A 60 mm servo is clamped to the outside of a housing floor, and something inside must take its screws and pull it along to tighten a belt. The datum is the motor's axis on the floor's inner face. The servo's four M4 screws come through slots on a 70 mm circle, at 45 degrees, and stand 4.5 mm out of the floor. A pulley up to 26 mm across, already on the motor's shaft, must pass through. The pocket is 59 wide with an end wall 31.4 away, and the belt's edge runs 8 above the floor. Two M3 screws through that wall, at ±19 and 3.2 above the floor, reach 11.5 into the pocket. Travel is 2 mm each way, and the belt pulls with up to 335 N. 800 a year.

One sliding nut plate does both jobs. It is 57 × 58.6 mm, so the 59 mm pocket guides it straight and keeps it from turning, and 2.9 mm to the end wall allows the 2 mm of travel. A 30 mm hole lets the pulley through with the motor.

Thickness is squeezed from two sides. The M3 screws enter the plate's edge and want metal around them, while the belt runs 8 mm up. At 6.35 mm there is 1.7 mm beside each M3 thread and 1.6 mm under the belt.

I choose S235 steel because only 4.2 mm of each M4 screw engages, past the 0.3 mm lead-in, and these threads are used at every motor change. It is cut by laser, then drilled and tapped in a jig, and zinc plated. The edge threads are 11.5 deep, since the screws go 10.6 in with the plate drawn fully out. Each then carries about 170 N.

The M4 holes have their 0.3 mm lead-ins on the underside, because the motor's screws enter from the floor; with the lead-ins on top, they would have to start at a sharp edge. The plate fits either way up, so it must go in with the lead-ins against the floor.

CAD program (build123d, mm):

```python
"""Motor plate."""

import math
from build123d import *

DOWN, RIGHT = (0, 0, -1), (1, 0, 0)
SIDES = (-1, 1)
PITCH = {2.5: 0.45, 3: 0.5, 4: 0.7, 5: 0.8}
LEAD_IN = 0.3  # at the mouths of tapped and reamed holes
DRILL_POINT = 140
POCKET_H = 59
MOTOR_PLATE_W, MOTOR_PLATE_H, MOTOR_PLATE_T, MOTOR_PLATE_R, MOTOR_PLATE_BORE = 57, POCKET_H - 0.4, 6.35, 5, 30  # slides in the pocket
JACK_Z = 19
JACK_THREAD = 11.5
MOTOR_HOLE_CIRCLE = 70
MOTOR_HOLES = [(a * MOTOR_HOLE_CIRCLE / math.sqrt(8), b * MOTOR_HOLE_CIRCLE / math.sqrt(8)) for a in SIDES for b in SIDES]


def facing(way, points):
    """Places at the points, with z along the way."""
    return [Plane(point, z_dir=way).location for point in points]


def turned(profile):
    """A solid of revolution about z through (diameter, z)."""
    with BuildPart() as solid:
        with BuildSketch(Plane.XZ):
            Polygon(*[(d / 2, z) for d, z in profile], align=None)
        revolve(axis=Axis.Z)
    return solid.part


def tap_drill(d):
    return round(d - PITCH[d], 2)


def drill_point(d):
    return d / 2 / math.tan(math.radians(DRILL_POINT / 2))


def mouth(d, lead_in):
    return [(0, 0), (d + 2 * lead_in, 0), (d, -lead_in)] if lead_in else [(0, 0), (d, 0)]


def blind_hole(d, depth, pilot, drilled):
    return turned([*mouth(d, LEAD_IN), (d, -depth), (pilot, -depth), (pilot, -drilled), (0, -drilled - drill_point(pilot))])


def tapped_hole(d, depth):
    add(blind_hole(d, depth, tap_drill(d), depth + 3 * PITCH[d]), mode=Mode.SUBTRACT)


def plain_hole(d, depth, lead_in=0):
    add(turned([*mouth(d, lead_in), (d, -depth), (0, -depth)]), mode=Mode.SUBTRACT)


with BuildPart() as plate:
    with BuildSketch():
        RectangleRounded(MOTOR_PLATE_W, MOTOR_PLATE_H, MOTOR_PLATE_R)
        Circle(MOTOR_PLATE_BORE / 2, mode=Mode.SUBTRACT)
    extrude(amount=MOTOR_PLATE_T)
    with Locations(*facing(DOWN, [(x, y, 0) for x, y in MOTOR_HOLES])):  # the motor's screws enter from the floor
        plain_hole(4, MOTOR_PLATE_T, LEAD_IN)  # M4
    with Locations(*facing(RIGHT, [(MOTOR_PLATE_W / 2, s * JACK_Z, MOTOR_PLATE_T / 2) for s in SIDES])):
        tapped_hole(3, JACK_THREAD)

result = plate.part
```
